A rod wiper needs a retaining ring in front of it, and the same ring centres the actuator on its host. 400 a year.

Everything is measured from the floor of a recess in the aluminium head, 60 mm across and 2 mm deep. The rod, 30.13 mm across, slides through the middle. The wiper's heel is 38 mm across and 5 mm thick, in a seat 4.4 mm deep below the floor, and has to be squeezed home. Its lip, 34.6 mm across at the root, must come forward freely.

The host locates on a 60 h8 pilot that stands 1.5 mm out of the head's face, which lies 2 mm from the datum. Nothing may stand above that pilot. The ring is hosed down every day and comes off whenever the wiper is renewed.

This ring is handled, rubbed by brackets and always wet, so paint on the pilot would not last and would spoil its fit. I turn it from 303 stainless tube and passivate it.

It is 3.5 mm thick: 2 mm in the recess and 1.5 mm as pilot. The outside is 59.97 mm, one diameter for both jobs. The 35 mm bore passes the wiper's lip with 0.2 mm a side and still covers 1.5 mm of the heel all round. Drawing the ring down presses the heel from 5 to 4.4 mm, or 12%.

Three M3 countersunk screws on a 25 mm radius hold it. Their heads lie flush, so the host's face can close over them, and 1.8 mm of metal is left under each countersink. The screws carry only the squeeze on the wiper.

The part in build123d (millimetres):

```python
"""Front ring."""

import math
from build123d import *

FRONT_PILOT_D = 60
PILOT_PLAY = 0.03
RING_T = 3.5
RING_BORE = 35
RING_CIRCLE_R = 25
RING_SCREWS = [(RING_CIRCLE_R * math.cos(math.radians(a)), RING_CIRCLE_R * math.sin(math.radians(a))) for a in (30, 150, 270)]
M3_CLEAR, M3_SINK_D = 3.4, 6.8
RING_OUT = [(FRONT_PILOT_D - PILOT_PLAY, 0, 0.3), (FRONT_PILOT_D - PILOT_PLAY, RING_T, 0.4)]
RING_IN = [(RING_BORE, 0, 0.3), (RING_BORE, RING_T, 0.5)]


def chamfered(outline, face):
    """The outline's points with its chamfers cut. The end faces run inward (face = -1) or outward (1) from it."""
    row = [(outline[0][0] + face, outline[0][1]), *outline, (outline[-1][0] + face, outline[-1][1])]
    points = []
    for before, (d, z, *chamfer_size), after in zip(row, row[1:], row[2:]):
        for other in (before, after) if chamfer_size else ():
            share = chamfer_size[0] / math.hypot((other[0] - d) / 2, other[1] - z)
            points.append((d + (other[0] - d) * share, z + (other[1] - z) * share))
        if not chamfer_size:
            points.append((d, z))
    return points


def half_section(outside, inside=None):
    """The sketch that a turned piece is revolved from."""
    bore = chamfered(inside, 1) if inside else [(0, outside[0][1]), (0, outside[-1][1])]
    with BuildSketch(Plane.XZ) as sketch:
        Polygon(*[(d / 2, z) for d, z in chamfered(outside, -1) + bore[::-1]], align=None)
    return sketch.sketch


with BuildPart() as ring:
    revolve(half_section(RING_OUT, RING_IN), Axis.Z)
    with Locations(*[(x, y, RING_T) for x, y in RING_SCREWS]):
        CounterSinkHole(M3_CLEAR / 2, M3_SINK_D / 2, counter_sink_angle=90)

result = ring.part
```
